Background: the last gear of a mop drive in a floor robot. It turns the mop and also lifts it. Heights count upward from the motor's mounting face, along the mop's axis.

- Driven by an acetal pinion of 12 teeth, module 0.8, profile shift +0.3, axis 22.4 away, between z = −11 and −18.3. The pinion's own wheel, 27.2 across, overhangs the gear between z = −7 and −11.
- The gearbox cover's inner face is at z = −18.5. Above z = −2 the case has a bore of 16.4 that narrows upward by 0.6° a side, up to z = 23.8.
- Through the middle passes a 12 mm spindle. Its 3.4 mm cross-pin reaches 7.65 from the axis and sits at z = 3.5.
- Anticlockwise from above, the gear must carry the spindle round. Clockwise, the spindle is held against turning and must rise by 10 within half a turn, against a 10 N spring.
- Torque 0.25 N m, peak 0.9. Damp.
- Make 50,000 a year.

Two jobs, one moulding: a spur gear below and a cam above. The 22.4 mm centre distance at module 0.8 asks for 56 teeth in all, so the gear has 44, with a shift of −0.3 to match the pinion. At 0.9 N m a tooth carries 0.9 / 0.0176 = 51 N. Over a 6.5 mm face, with a form factor of 0.36, that is about 27 MPa, a fair peak for nylon.

On the hub stand two helical ramps, opposite each other, so both ends of the cross-pin are lifted alike. They climb 10 mm in 120°, which takes 10 × 10 / 2.09 = 48 N mm plus friction. Each ends at a post. Turning anticlockwise, the posts push the pin round while it stays low.

The hub is 16.4 mm across where it leaves the gear and tapers upward, so it runs freely in the case. The bore is 12.2 mm at its narrowest, for the spindle. A 2.4 mm web keeps the wheel's sections even.

CAD program (CadQuery, mm):

```python
"""Left mop gear, drawn upside down: z counts downward from the motor's face.

FLOOR_Z, EAR_Z, MOP_TOWER_TOP and UPRIGHT_Z are heights above the ground, and the ramps are drawn in them before they are turned over.
"""

import math
import cadquery as cq

DRAFT = 0.6
FLOOR_Z = (19.5, 22)
COARSE = 0.8
OUTPUT = 44
SHIFT, BACKLASH = 0.3, 0.12
STAGES = [(3, 6.5), (7, 11), (11.5, 18)]  # measured from the motor's face
CASE_WALL = 2
CASE_DEPTH = 18.5
MOP_LIFT = 10
CAM_ANGLE = 120
SPINDLE_D = 12
EAR_Z = 46
EAR_D = 3.4
HUB_OD = 16.4
MOP_TOWER_TOP = 66.3
UPRIGHT_Z = FLOOR_Z[1] + CASE_WALL + CASE_DEPTH  # height of the motor's face above the ground


def sind(angle):
    return math.sin(math.radians(angle))


def cosd(angle):
    return math.cos(math.radians(angle))


def tand(angle):
    return math.tan(math.radians(angle))


def polar(r, angle, about=(0, 0)):
    return (about[0] + r * cosd(angle), about[1] + r * sind(angle))


def turned(points):
    """A profile of (radius, z) points, revolved about the z axis."""
    return cq.Workplane("XZ").polyline(points).close().revolve(360, (0, 0, 0), (0, 1, 0))


def gear(teeth, module, start_z, end_z, shift=0):
    """Involute teeth of 20 degrees; a tooth points along x."""
    pitch = module * teeth / 2
    base, root, tip = pitch * cosd(20), pitch - module * (1.25 - shift), pitch + module * (1 + shift)
    thick = module * (math.pi / 2 + 2 * shift * tand(20)) - BACKLASH / 2

    def involute(r):
        a = math.acos(base / r)
        return math.degrees(math.tan(a) - a)

    def half(r):
        return math.degrees(thick / 2 / pitch) + involute(pitch) - involute(max(r, base))

    start = max(root, base)
    middle = (start + tip) / 2
    profile = cq.Workplane("XY", origin=(0, 0, start_z)).moveTo(*polar(start, -half(start)))
    for k in range(teeth):
        a = 360 * k / teeth
        following = a + 360 / teeth - half(root)
        profile = (
            profile.threePointArc(polar(middle, a - half(middle)), polar(tip, a - half(tip)))
            .lineTo(*polar(tip, a + half(tip)))
            .threePointArc(polar(middle, a + half(middle)), polar(start, a + half(start)))
        )
        if base > root:
            profile = profile.lineTo(*polar(root, a + half(root)))
        profile = profile.lineTo(*polar(root, following))
        if base > root:
            profile = profile.lineTo(*polar(start, following))
    return profile.close().extrude(end_z - start_z)


def output_wheel(hub):
    bottom, top = STAGES[2][0] + 2.4, STAGES[2][1]
    inner, outer = hub / 2, (COARSE * OUTPUT - 6.5) / 2
    slope = (top - bottom) * tand(2)
    recess = turned([(inner, top), (outer, top), (outer - slope, bottom), (inner + slope, bottom)])
    return gear(OUTPUT, COARSE, *STAGES[2], -SHIFT).cut(recess)


def cam_ramp():
    """A helical ramp ending at a post: forward the spindle's ears stay low, in reverse they climb."""
    foot, rise = EAR_Z - 2.2, MOP_LIFT / CAM_ANGLE
    inner, outer = SPINDLE_D / 2 - 1, HUB_OD / 2 + 1
    sections = [
        cq.Wire.makePolygon(
            [
                cq.Vector(*polar(r, a), z)
                for r, z in (
                    (inner, foot - 4),
                    (outer, foot - 4),
                    (outer, foot + rise * a),
                    (inner, foot + rise * a),
                )
            ],
            close=True,
        )
        for a in range(-30, 151, 15)
    ]
    corner = polar(EAR_D / 2 / sind(30), 150)
    post = (
        cq.Workplane("XY", origin=(0, 0, foot - 4))
        .polyline([corner, polar(12, CAM_ANGLE, corner), polar(12, 180, corner)])
        .close()
        .extrude(EAR_Z + MOP_LIFT + 1.5 - (foot - 4))
    )
    return cq.Workplane(obj=cq.Solid.makeLoft(sections)).union(post)


wheel = output_wheel(HUB_OD)
rim_z = STAGES[2][1] - 0.1
wheel = wheel.union(
    cq.Workplane("XY", origin=(0, 0, rim_z)).circle(HUB_OD / 2).extrude(CASE_DEPTH - 0.2 - rim_z)
)

# the tower: hub and ramps, kept within the drafted tube
tower_end = UPRIGHT_Z - MOP_TOWER_TOP
tube_z = STAGES[2][0]
tube = turned(
    [
        (0, tube_z),
        (HUB_OD / 2, tube_z),
        (HUB_OD / 2 - (tube_z - tower_end) * tand(DRAFT), tower_end),
        (0, tower_end),
    ]
)
hub_end = UPRIGHT_Z - EAR_Z + 5.5
hub = cq.Workplane("XY", origin=(0, 0, hub_end)).circle((HUB_OD + 3) / 2).extrude(tube_z - hub_end)
ramp = cam_ramp().translate((0, 0, -UPRIGHT_Z)).rotate((0, 0, 0), (1, 0, 0), 180)
hub = hub.union(ramp).union(ramp.rotate((0, 0, 0), (0, 0, 1), 180))
wheel = wheel.union(tube.intersect(hub))

# the spindle's bore widens towards both ends
bore_r = (SPINDLE_D + 0.2) / 2
bore = turned(
    [
        (0, tower_end),
        (bore_r + (CASE_WALL - tower_end) * tand(DRAFT), tower_end),
        (bore_r, CASE_WALL),
        (bore_r + (CASE_DEPTH - CASE_WALL) * tand(DRAFT), CASE_DEPTH),
        (0, CASE_DEPTH),
    ]
)
result = wheel.cut(bore)
```
